Two posts rise beside a driverless truck. A beam joins their tops and carries the navigation scanner, the upper edge of a control box and two aerials.

Datum: midway between the posts, middle of their depth, z = 0 at their tops. All mm; the front is -y.

- Posts: steel tube ends, 60 deep, reaching out to x = ±460.
- Control box, 25 kg in all, half of it carried here: two M8 screws from the front at (±300, z 20).
- Aerial leads leave the box at (±240, z 20), through grommets 18 across that stand 2 out of its back; the box sits 1.5 off the beam. The aerials stand upright on M10 × 1 studs, 8 long, at x = ±294.
- Scanner bracket: straddles the beam, 63 inside, M6 screws front and rear at (±62, z 103). Allow 1.5 a side for fastener heads. Its levelling screws end at z = 127.
- The scanner must not sag or twist noticeably.
- Signal lamp brackets: steel, 5 thick, join the front at x = ±416 to ±460, z 20 to 25.
- End caps: steel, 3 thick, welded over the beam's ends against dust and splashes.
- Dusty halls, occasional splashes.
- Yearly need: 150.

A closed tube resists twist, hides the aerial leads and saws to length, so I take S235 box tube, 60 × 120 × 4 mm, 920 long, welded to the posts and powder coated.

The neighbours set the section more than the load does. The scanner bracket leaves 60 mm of depth after its fastener heads. The two screw rows are 83 mm apart; 120 mm of height puts them 20 and 17 mm from the edges, where their rivet nuts still bear on flat wall beyond the 8 mm corner radius. The top stays 7 mm under the levelling screws. Even with the whole 250 N at midspan the beam sags less than 0.01 mm.

The holes are drilled in a jig: 11 mm for M8 rivet nuts, 9 mm through both walls for M6 ones, and 20 mm for each aerial lead, which clears its grommet by 1 mm all round. The 4 mm top wall is tapped M10 × 1 for the aerials, which gives four turns.

CAD program (FreeCAD, mm):

```python
"""Top beam. Its origin is the middle of the beam, 60 above the posts' tops."""

import FreeCAD as App
import Part
from FreeCAD import Vector

POST_D = 60
TOP_BEAM_Z, TOP_BEAM_H, TOP_BEAM_HALF = 1835, 120, 460
CROSSBAR_Z = 1532
HEAD_Z = 1645
HEAD_BOLTS = [(x, z) for x in (-300, 300) for z in (CROSSBAR_Z, 1795)]
AERIAL_X = 294
AERIAL_WAY_X = 240
PEDESTAL_SCREW = (62, 1878)
Y = Vector(0, 1, 0)
Z = Vector(0, 0, 1)
SIDES = (-1, 1)


def rounded_bar(w, h, r, x, length):
    """Bar along +x from x, w in y and h in z, with its long edges rounded."""
    bar = Part.makeBox(length, w, h, Vector(x, -w / 2, -h / 2))
    return bar.makeFillet(r, [e for e in bar.Edges if abs(e.BoundBox.XLength - length) < 0.01])


def box_tube(w, h, wall, x, length):
    outside = rounded_bar(w, h, 2 * wall, x, length)
    inside = rounded_bar(w - 2 * wall, h - 2 * wall, wall, x, length)
    return outside.cut(inside)


def rods(d, starts, way, length):
    return [Part.makeCylinder(d / 2, length, start, way) for start in starts]


piece = box_tube(POST_D, TOP_BEAM_H, 4, -TOP_BEAM_HALF, 2 * TOP_BEAM_HALF)
front = -POST_D / 2
holes = rods(11, [Vector(x, front, z - TOP_BEAM_Z) for x, z in HEAD_BOLTS if z > HEAD_Z], Y, 4)
holes += rods(20, [Vector(s * AERIAL_WAY_X, front, HEAD_BOLTS[1][1] - TOP_BEAM_Z) for s in SIDES], Y, 4)
holes += rods(9, [Vector(s * PEDESTAL_SCREW[0], front, PEDESTAL_SCREW[1] - TOP_BEAM_Z) for s in SIDES], Y, POST_D)
holes += rods(10, [Vector(s * AERIAL_X, 0, TOP_BEAM_H / 2) for s in SIDES], -Z, 4)  # M10 x 1

result = piece.cut(holes)
Part.show(result)
```
